- Bell crank that turns a piston rod's stroke into a gripper jaw's travel, at right angles. Datum: its pivot, a fixed 2 mm hardened pin.
- Rod: its axis passes 9.2 mm to one side. A groove 2.26 mm wide runs across its head, with flat walls from 1.2 to 3.5 mm off that axis. It moves 2.75 mm to each side of the pivot's level and pushes with up to 55 N.
- Jaw: a pocket ahead of the pivot, 3.08 mm wide and 3.3 mm thick, from 2.9 to 5.1 mm away. It must move at least 3 mm in all, in step with the rod.
- The lever works in a slot 4.4 mm wide, whose open side is 5.7 mm from the pivot, away from the rod.
- Assembly: lever and jaw slide in from the side together, by hand, before the pin is there.
- Greased once for ten million cycles.
- 20,000 a year.

A flat shape with one hole, needed 20,000 times a year, suits pressing and sintering. The steel is hardened, and its pores hold oil for the pin and both tips.

The arms are 6.8 and 4 mm, so 5.5 mm of rod gives 3.24 mm of jaw over a swing of 24° each way. Play at the nose, in the rod's groove and on the pin takes about 0.19 mm of that, which leaves 3.05 mm. The rod's tip is 2.2 mm round. Its arm tapers from the hub to a 1.4 mm neck, and 55 N stresses it to about 52 MPa.

The jaw's nose is 3 mm round, with 0.08 mm of play. Its end is cut off 4.85 mm from the pivot; a full round would reach 5.5 mm and strike the pocket's floor. The body is 4.2 mm thick for the slot, and steps bring the nose down to 3 mm for the pocket.

A tail reaches 4.2 mm from the pivot and points outward when the jaws are closed, so the lever can be held until its pin is in. It ends 1.5 mm inside the slot, too deep for fingers, so this takes tweezers.

The part in build123d (millimetres):

```python
"""Lever."""

from math import asin, degrees, radians, tan
from build123d import *

LEAD_IN = 0.3
STROKE = 5.5
LEVER_BORE = 2.06
ROD_ARM, JAW_ARM, LEVER_T = 6.8, 4, 4.2  # 1.7 to 1
HUB_D, TIP_D, NECK_W, ARM_ROOT, NECK_R = 5, 2.2, 1.4, 3.6, 0.3
NOSE_D = 3
NOSE_CUT = 0.85
NOSE_NECK = 2.2
NOSE_T = 3
NOSE_STEP = 2.2
TAIL_L, TAIL_W = 4.2, 1.6  # by which the lever is held until its pin is in
SWING = degrees(asin(STROKE / 2 / ROD_ARM))
SIDES = (Rot(180, 0, 0), Rot(0, 0, 0))  # the lower and the upper face: the hole is countersunk from both


def lever_outline():
    """The bell crank at mid stroke: the jaw's arm along +x, the rod's along -y, and the tail that points to the slot's open side when the jaws are closed."""
    neck = ROD_ARM - TIP_D / 2
    with BuildSketch() as crank:
        with Locations((JAW_ARM, 0)):
            Circle(NOSE_D / 2)
        split(bisect_by=Plane.YZ.offset(JAW_ARM + NOSE_CUT), keep=Keep.BOTTOM)
        Rectangle(JAW_ARM, NOSE_NECK, align=(Align.MIN, Align.CENTER))
        Circle(HUB_D / 2)
        with Locations((0, -ROD_ARM)):
            Circle(TIP_D / 2)
        Polygon((-ARM_ROOT / 2, 0), (-NECK_W / 2, -neck), (-NECK_W / 2, -ROD_ARM), (NECK_W / 2, -ROD_ARM), (NECK_W / 2, -neck), (ARM_ROOT / 2, 0), align=None)
        with Locations(Rot(0, 0, 90 + SWING)):
            RectangleRounded(TAIL_L, TAIL_W, 2 * NECK_R, align=(Align.MIN, Align.CENTER))
        fillet([v for v in crank.vertices() if abs(Vector(v).length - HUB_D / 2) < 0.01], NECK_R)
    return crank.sketch


def nose_steps():
    """What the jaw's arm is thinner on each side, with the draft of the punch's face."""
    foot = NOSE_STEP + (LEVER_T - NOSE_T) / 2 * tan(radians(10))
    with BuildPart() as steps:
        with BuildSketch(Plane.XZ):
            Polygon((NOSE_STEP, LEVER_T / 2), (foot, NOSE_T / 2), (2 * JAW_ARM, NOSE_T / 2), (2 * JAW_ARM, LEVER_T / 2), align=None)
            mirror(about=Plane.XZ)
        extrude(amount=HUB_D / 2, both=True)
    return steps.part


with BuildPart() as lever:
    extrude(lever_outline(), amount=LEVER_T / 2, both=True)
    add(nose_steps(), mode=Mode.SUBTRACT)
    with Locations(*[side * Pos(0, 0, LEVER_T / 2) for side in SIDES]):
        CounterSinkHole(LEVER_BORE / 2, LEVER_BORE / 2 + LEAD_IN, LEVER_T, 90)

result = lever.part
```
